- Turns a hand's effort into 5 kN of push in a bicycle chain tool.
- Datum: outer face of the tool's boss; depth runs inward along the axis.
- Boss: plain mouth 8.4 mm across to depth 2, then M8 x 1 thread to depth 19. An 8.2 mm opening at depth 24 to 26 must be passed.
- Forward travel ends on the boss face, with the screw's tip at depth 29.5.
- Push pin, at the tip: M4 stud 6 mm long with a plain neck for its first 1.1 mm, under a hexagon collar 5.5 mm across flats that takes the thrust. Users replace it.
- Handle: a 6 mm round bar that slides crosswise through the screw. Its end caps are 11.5 mm across and must clear the boss face.
- Worst case: 13 N m from the bar, 13.5 kN if jammed.
- Damp garage, greased thread.
- Quantity: 100,000 a year.

Turning the screw from head-sized bar would waste half the shank's stock, so it is cold headed from 23MnB4 wire and the thread is rolled. The 11.2 x 11.6 mm head takes about 3.7 wire diameters of upset, which heading can manage.

Hardened to 38 HRC, the thread root sees 16 x 13.1 N m / (π x 6.77³) = 215 MPa in torsion.

After 28 mm of thread, a 1.5 mm neck sits in the boss mouth, so the head lands flat.

The cross hole is 6.2 mm, which lets the plated bar slide, and is countersunk at both ends. Its axis lies 5.8 mm above the head's underside, just enough for the caps to clear the boss. 

The tip is tapped M4 to 7.5 mm, deeper than the stud, so the collar seats first and the end face takes the thrust. A jam puts about 1160 MPa there and may dent it. Finish: oiled black oxide.

The part in FreeCAD (millimetres):

```python
"""Screw, along z from its tip at z = 0 up to the head. With the head on the boss, depth = 29.5 - z."""

import math

import FreeCAD as App
import Part
from FreeCAD import Vector

THREAD_D, PITCH = 8, 1
THREAD_L, SHANK_L, TIP_CHAMFER = 28, 29.5, 0.6
NECK_D, NECK_R = THREAD_D - 0.65 * PITCH, 0.4
HEAD_D, HEAD_L, HEAD_R = 11.2, 11.6, 0.7
CROSS_D, CROSS_SINK_D = 6.2, 8.4
CROSS_Z = SHANK_L + HEAD_L / 2
SOCKET_THREAD_L, SOCKET_DEPTH, SOCKET_MOUTH_D, SOCKET_MOUTH_L = 7.5, 9.5, 4.3, 1.5  # tapped for the push pin
STUD_D = 4
STUD_PITCH = 0.7


def quarter_arc(start, centre, end):
    middle = centre + (start + end - centre * 2) * math.sqrt(0.5)
    return Part.Arc(start, middle, end).toShape()


head_top = SHANK_L + HEAD_L
neck_start = Vector(NECK_D / 2, 0, SHANK_L - NECK_R)
neck_end = Vector(NECK_D / 2 + NECK_R, 0, SHANK_L)
lower_start = Vector(HEAD_D / 2 - HEAD_R, 0, SHANK_L)
lower_end = Vector(HEAD_D / 2, 0, SHANK_L + HEAD_R)
upper_start = Vector(HEAD_D / 2, 0, head_top - HEAD_R)
upper_end = Vector(HEAD_D / 2 - HEAD_R, 0, head_top)

shank = Part.makePolygon([
    Vector(0, 0, 0),
    Vector(THREAD_D / 2 - TIP_CHAMFER, 0, 0),
    Vector(THREAD_D / 2, 0, TIP_CHAMFER),
    Vector(THREAD_D / 2, 0, THREAD_L),
    Vector(NECK_D / 2, 0, THREAD_L),
    neck_start,
])
profile = Part.Wire(shank.Edges + [
    quarter_arc(neck_start, Vector(neck_end.x, 0, neck_start.z), neck_end),
    Part.LineSegment(neck_end, lower_start).toShape(),
    quarter_arc(lower_start, Vector(lower_start.x, 0, lower_end.z), lower_end),
    Part.LineSegment(lower_end, upper_start).toShape(),
    quarter_arc(upper_start, Vector(upper_end.x, 0, upper_start.z), upper_end),
    Part.LineSegment(upper_end, Vector(0, 0, head_top)).toShape(),
    Part.LineSegment(Vector(0, 0, head_top), Vector(0, 0, 0)).toShape(),
])
screw = Part.Face(profile).revolve(Vector(0, 0, 0), Vector(0, 0, 1), 360)

screw = screw.cut(Part.makeCylinder(CROSS_D / 2, 2 * HEAD_D, Vector(-HEAD_D, 0, CROSS_Z), Vector(1, 0, 0)))
for side in (1, -1):
    # 90 degree countersink, running out past the head
    apex = Vector(side * (HEAD_D - CROSS_SINK_D) / 2, 0, CROSS_Z)
    screw = screw.cut(Part.makeCone(0, HEAD_D / 2, HEAD_D / 2, apex, Vector(side, 0, 0)))

for diameter, depth in (
    (SOCKET_MOUTH_D, SOCKET_MOUTH_L),
    (STUD_D, SOCKET_THREAD_L),
    (STUD_D - STUD_PITCH, SOCKET_DEPTH),
):
    screw = screw.cut(Part.makeCylinder(diameter / 2, depth))

result = screw.removeSplitter()
Part.show(result)
```
